Where the brush drive of a pool robot passes through the side wall, its gear hub needs a bearing that can be renewed when sand has worn it.

Take the wall's outer face as zero. The ABS wall is 5.8 mm thick there and has a hexagonal hole, 20.0 mm across flats at the face, closing inward at 0.55° a side. The acetal hub through it measures 15.97 mm at the face and 15.86 mm at the inner side. The gear's web turns 1.7 mm outside the face, with free room round the hub out to 31 mm diameter. The brush turns just inside the wall, so nothing may stand out there.

The hub runs at 94 rpm with up to 15 N across it, in pool water with grit and no grease. Each robot has two, so 60,000 a year.

Water is the only lubricant, so I choose HDPE. It slides well on acetal, does not swell in water, and wears in place of the wall. Pressure is low: 15 N over 16 x 6.6 mm is 0.14 MPa.

The outside is a hexagon, 20.06 mm across flats with the hole's own 0.55° taper. It presses in lightly and cannot turn with the hub. At 5.7 mm long it stops just short of the wall's inner side.

A 26 mm flange, 1.4 mm thick, seats on the outer face. The gear's web then stands 0.3 mm away and keeps the bush in, with no screw or clip. To renew it, one takes off the gear.

The bore tapers with the hub and leaves about 0.16 mm all round, enough for fine grit to wash through. It widens at the flange to lead the hub in. The bush is injection moulded, and one core pin forms the whole bore.

The part in CadQuery (millimetres):

```python
"""End bush. A brush gear's hub runs in it, and the gear keeps it in the side wall. Its flange stands on z = 0.."""

from math import radians, sqrt, tan
import cadquery as cq

BRUSH_HUB_D = 16
END_BUSH_HEX = 20
END_BUSH_L = 5.7
END_BUSH_FLANGE = 1.4


def slope(angle):
    return tan(radians(angle))


def across_corners(across_flats):
    return 2 * across_flats / sqrt(3)


r = BRUSH_HUB_D / 2 + 0.15
across_flats = END_BUSH_HEX + 0.06

flange = cq.Workplane("XY").circle((END_BUSH_HEX + 6) / 2).extrude(END_BUSH_FLANGE)
hexagon = (
    cq.Workplane("XY")
    .polygon(6, across_corners(across_flats))
    .workplane(offset=-END_BUSH_L)
    .polygon(6, across_corners(across_flats - 2 * END_BUSH_L * slope(0.55)))
    .loft(ruled=True)
)
bore = (
    cq.Workplane("XZ")
    .polyline([
        (0, -END_BUSH_L),
        (r - (END_BUSH_L + 1) * slope(0.55), -END_BUSH_L),
        (r, END_BUSH_FLANGE - 0.5),
        (r + 0.5, END_BUSH_FLANGE),
        (0, END_BUSH_FLANGE),
    ])
    .close()
    .revolve(360, (0, 0), (0, 1))
)

result = flange.union(hexagon).faces("<Z").edges().chamfer(0.4).cut(bore)
```
